The main beam of a take-out robot ends in the open, above the place where people fetch finished parts. Please close that end with something light and blunt that comes off for service.

The beam is a painted steel box, 380 mm wide and 230 high with 20 mm outside corners and a 6 mm wall. Its end is sawn leaning back by 6.5 degrees, so the top stops 26 mm short of the bottom. Three M5 holes are tapped through its wall, 12.5 mm from the sawn end: one in the middle of the top, and two in the underside, 110 mm to each side of the centre line.

A belt anchor hangs over the beam's top, from 40 mm before the upper end outward and 32 to 116 mm to one side of the centre line. Only 5 mm is free beneath it.

There is no working load, just knocks from grippers and crane hooks, and release-agent mist. Volume: 120 a year.

At 120 a year an injection mould of this size wouldn't pay, while a vacuum-forming tool is cheap. So the cap is formed from ABS, then trimmed and drilled. Its finished wall is 2.2 mm thick on average; forming stretches the sheet to a little over twice its area, so the sheet starts about 5 mm thick. ABS takes knocks and is coloured through.

Forming asks for draft and soft corners: the walls taper by 1 degree, and the closed end has a 12 mm edge radius, which also makes it blunt. The end and the rim both lean by 6.5 degrees, like the beam.

The cap laps the beam by 25 mm and stands 73 mm beyond it. Because of the draft, the gap to the beam goes from about 0.6 mm at the end of its underside to 1.5 mm at the upper rim. There the skin's outside is 3.7 mm above the beam, which passes under the anchor with 1.3 mm to spare.

Three M5 button screws, one on top and two below, 220 mm apart, draw the broad thin walls down onto the steel.

The model, in CadQuery:

```python
"""Outer cap. Z points outward along the beam and Y up; the origin lies on the beam's axis in the plane of the cap's rim, 25 mm inside the beam's end."""

import math
import cadquery as cq

SCREW_CLEAR = 5.5
BEAM_W = 380
BEAM_Z = (528, 758)
BEAM_R = 20
BEAM_H = BEAM_Z[1] - BEAM_Z[0]
RAKE = 6.5
CAP_WALL = 2.2
CAP_LAP = 25
CAP_DRAFT = 1
CAP_EDGE = 12
OUTER_CAP_L = 98


def cap_gap(z):
    """The room between the beam and a cap's drafted wall, at a depth z from the cap's rim at mid-height."""
    return 0.6 + (CAP_LAP + 15 - z) * math.tan(math.radians(CAP_DRAFT))


def raked_block(z, rake, height):
    """A broad block that stands on the raked plane through z on the axis, or hangs from it if the height is negative."""
    a = math.radians(rake)
    plane = cq.Plane(origin=(0, 0, z), xDir=(1, 0, 0), normal=(0, math.sin(a), math.cos(a)))
    return cq.Workplane(plane).rect(2 * BEAM_W, 2 * BEAM_H).extrude(height)


def cap_screw_holes(rake):
    """In a cap's own frame: one screw on top and two below. They draw the broad, thin walls down onto the beam."""
    holes = cq.Workplane("XY")
    for s, xs in ((1, (0,)), (-1, (-110, 110))):
        z = CAP_LAP / 2 - s * BEAM_H / 2 * math.tan(math.radians(rake))
        grip = cap_gap(z - 4) + CAP_WALL
        holes = holes.add(
            cq.Workplane("XZ", origin=(0, s * BEAM_H / 2, 0))
            .pushPoints([(x, z) for x in xs])
            .circle(SCREW_CLEAR / 2)
            .extrude(-s * (grip + 0.5))
        )
    return holes.combine()


def cap_skin(length, rake, inset):
    """The solid inside an end cap's outer face, or inside a face that is inset from it."""
    start = -CAP_LAP
    grown = cap_gap(start) + CAP_WALL - inset
    profile = cq.Sketch().rect(BEAM_W + 2 * grown, BEAM_H + 2 * grown).vertices().fillet(BEAM_R + grown)
    return (
        cq.Workplane("XY", origin=(0, 0, start))
        .placeSketch(profile)
        .extrude(length + 2 * CAP_LAP, taper=CAP_DRAFT)
        .cut(raked_block(length - inset, rake, 100))
        .faces(">Z")
        .edges()
        .fillet(CAP_EDGE - inset)
    )


length = OUTER_CAP_L
rake = RAKE

result = (
    cap_skin(length, rake, 0)
    .cut(cap_skin(length, rake, CAP_WALL))
    .cut(raked_block(0, rake, -100))
    .cut(cap_screw_holes(rake))
)
```
